The stand of a 38 kg sanding machine needs a corner post that fits all four corners, 12,000 a year, where two faces of the stand meet, each leaning 10.5° outward toward the floor. Measured on each face, inward from the sloping edge where the two faces meet and down the slope from the top, the upper rails, 2 mm thick and with their outsides in these faces, lie over the post's outside on M8 square-neck bolts 23 and 53 mm in and 29 mm down, with folds that reach 5.4 mm down; the lower rails lie against its inside on one such bolt, 31 mm in and 376 mm down; and its lower end meets the foot's plate 671 mm vertically below the top. When a user's push of 100 N brings the machine to the verge of tipping, two posts carry everything, 190 N each, with 50 N sideways at the foot, on a dusty workshop floor.

The post must lie flat on two leaning faces and stay stiff in both directions, so it is an angle folded from 2 mm DC01 sheet. Two faces that each lean 10.5° don't meet squarely: the flanges stand 91.9° apart, a bend of 88.1°.

Measured from the stand's corner, each flange is 78 mm wide at the top. That leaves room for two bolts 30 mm apart, which keep the leg from turning in the plane of the face. The flange narrows to 49 mm at 224 mm down, is 57 mm wide just above the lower bolt and ends 37 mm wide at the foot. It starts 10 mm down, clear of the upper rails' folds.

The holes are 9 mm square, so they hold the bolts' necks while the nuts are tightened. Both flanges are alike, so one part serves all four corners. At 12,000 a year a blanking die pays; the fold is made on a brake. Powder coating follows once the foot's plate is welded on.

The part in FreeCAD (millimetres):

```python
"""Leg."""

import FreeCAD as App
import Part
from FreeCAD import Vector
from math import asin, cos, degrees, radians, sin

STAND_H = 690
SPLAY = 10.5
STAND_T = 2
SPLAY_SIN, SPLAY_COS = sin(radians(SPLAY)), cos(radians(SPLAY))
SLOPE = App.Placement(Vector(0, 0, 0), App.Rotation(Vector(1, 0, 0), 90 - SPLAY))
TOP_BOLTS, LOW_BOLT = ((23, 29), (53, 29)), (31, 376)  # in from the corner, down
NECK_HOLE = 9
LEG_TOP, LEG_WAIST, LEG_KNEE, LEG_END_W = (78, 10), (49, 224), (57, 351), 37  # in from the corner, down
FOOT_H = 16
FOOT_PLATE_T = 3


def on_slope(inward, down):
    """A point of a stand face, from the face's upper left corner."""
    return Vector(inward - down * SPLAY_SIN, -down, 0)


t, height = STAND_T, STAND_H - FOOT_H - FOOT_PLATE_T
heel, end = 3 * t * SPLAY_COS, (height - 2 * t * SPLAY_SIN) / SPLAY_COS
corner = Vector(3 * t / SPLAY_COS, 3 * t / SPLAY_COS, 0)
side = SLOPE * App.Placement(Vector(0, 0, -t), App.Rotation())
inwards = Vector(0, 0, -t)

outline = Part.makePolygon(
    [on_slope(*p) for p in (LEG_TOP, (heel, LEG_TOP[1]), (heel, end), (LEG_END_W, end), LEG_KNEE)]
)
arc = Part.Arc(*[on_slope(*p) for p in (LEG_KNEE, LEG_WAIST, LEG_TOP)]).toShape()
flange = Part.Face(Part.Wire(outline.Edges + [arc])).extrude(inwards)
middles = [on_slope(*p) + inwards * 0.5 for p in (LEG_TOP, LEG_KNEE)]
flange = flange.makeFillet(
    3, [e for e in flange.Edges if any((e.CenterOfMass - m).Length < 0.01 for m in middles)]
)
for p in (*TOP_BOLTS, LOW_BOLT):
    low = on_slope(*p) - Vector(NECK_HOLE / 2, NECK_HOLE / 2, 2 * t)
    hole = Part.makeBox(NECK_HOLE, NECK_HOLE, 3 * t, low)
    hole = hole.makeFillet(1, [e for e in hole.Edges if e.BoundBox.ZLength > 2 * t])
    flange = flange.cut(hole)
flange = Part.Compound([flange.transformed(side.toMatrix())])

top, bottom = on_slope(heel, LEG_TOP[1]), on_slope(heel, end)
root = Part.Face(Part.makePolygon([top, bottom, bottom + inwards, top + inwards, top]))
root = root.transformed(side.toMatrix())
bend = root.revolve(corner, Vector(-SPLAY_SIN, -SPLAY_SIN, -SPLAY_COS), 90 - degrees(asin(SPLAY_SIN**2)))
leg = flange.multiFuse([bend, flange.mirror(Vector(0, 0, 0), Vector(1, -1, 0))]).removeSplitter()

result = leg
Part.show(result)
```
